- Joins a level brace to a landing leg of a drone, where the two tubes cross without touching.
- Datum: the leg's axis is z; the crossing is at z = 0.
- Leg: tube, 25 mm outside, undrilled here.
- Brace: tube, 20 mm outside, along y, with its axis at x = -25.5. Also undrilled.
- The clamp must slide along the leg for setting and then hold.
- Load: up to 270 N along the brace, the drag on one leg in a 2 g landing.
- Room: 60 mm from the leg's axis on the brace's side, where a battery box begins.
- Outdoors. 400 a year.

Two bores at right angles, each with its own slit, are awkward to mill and would need side cores in a mould. Printed in nylon powder, the clamp is one piece without a tool, and PA12 is tough enough to flex as the slits close.

The tubes pass with 3 mm between them, and a solid web joins the two sleeves there. Each sleeve has a 4 mm wall; the one on the leg is 34 mm long and the one on the brace 28 mm. Bores are the tubes' own size, and 2 mm slits let them open and close.

Each slit has a pair of 5 mm lugs with an M4 screw, so the leg can be set first and the brace afterwards. The brace's lugs end 49.5 mm from the leg's axis, clear of the box.

With no holes in the tubes, the grip is friction alone. Whether it holds 270 N is to be tested.

The model, in OpenSCAD:

```openscad
// Brace clamp.

$fn = 96;

CLEAR = 4.5;  // M4 clearance holes
LEG_D = 25;
BAR_D = 20;
BRACE_OFFSET = 25.5;
CLAMP_PINCH = [21, 43.5];
SLIT = 2;

// A lug along +x from the origin, rounded at its far corners.
module lug(length, width = 16, thickness = 12, radius = 5.5) {
    linear_extrude(thickness, center = true)
        hull() {
            translate([0, -width / 2])
                square([length - radius, width]);
            for (side = [-1, 1])
                translate([length - radius, side * (width / 2 - radius)])
                    circle(radius);
        }
}

// Grips the leg along z and the side brace along y, each by a slit and a screw.
module brace_clamp() {
    r = LEG_D / 2 + 4;
    b = BAR_D / 2 + 4;

    difference() {
        union() {
            cylinder(h = 34, r = r, center = true);
            translate([-BRACE_OFFSET, 0, 0])
                rotate([90, 0, 0])
                    cylinder(h = 28, r = b, center = true);
            translate([-BRACE_OFFSET, -11, -11])
                cube([BRACE_OFFSET, 22, 22]);
            translate([-BRACE_OFFSET, 0, 0])
                mirror([1, 0, 0])
                    lug(CLAMP_PINCH[1] + 6 - BRACE_OFFSET);
            rotate([90, 0, 90])
                lug(CLAMP_PINCH[0] + 6);
        }

        // bores for the leg and the brace
        cylinder(h = 40, d = LEG_D, center = true);
        translate([-BRACE_OFFSET, 0, 0])
            rotate([90, 0, 0])
                cylinder(h = 40, d = BAR_D, center = true);

        // slits
        translate([-SLIT / 2, 0, -20])
            cube([SLIT, 30, 40]);
        translate([-60, -20, -SLIT / 2])
            cube([60 - BRACE_OFFSET, 40, SLIT]);

        // pinch screws
        translate([0, CLAMP_PINCH[0], 0])
            rotate([0, 90, 0])
                cylinder(h = 20, d = CLEAR, center = true);
        translate([-CLAMP_PINCH[1], 0, 0])
            cylinder(h = 20, d = CLEAR, center = true);
    }
}

brace_clamp();
```
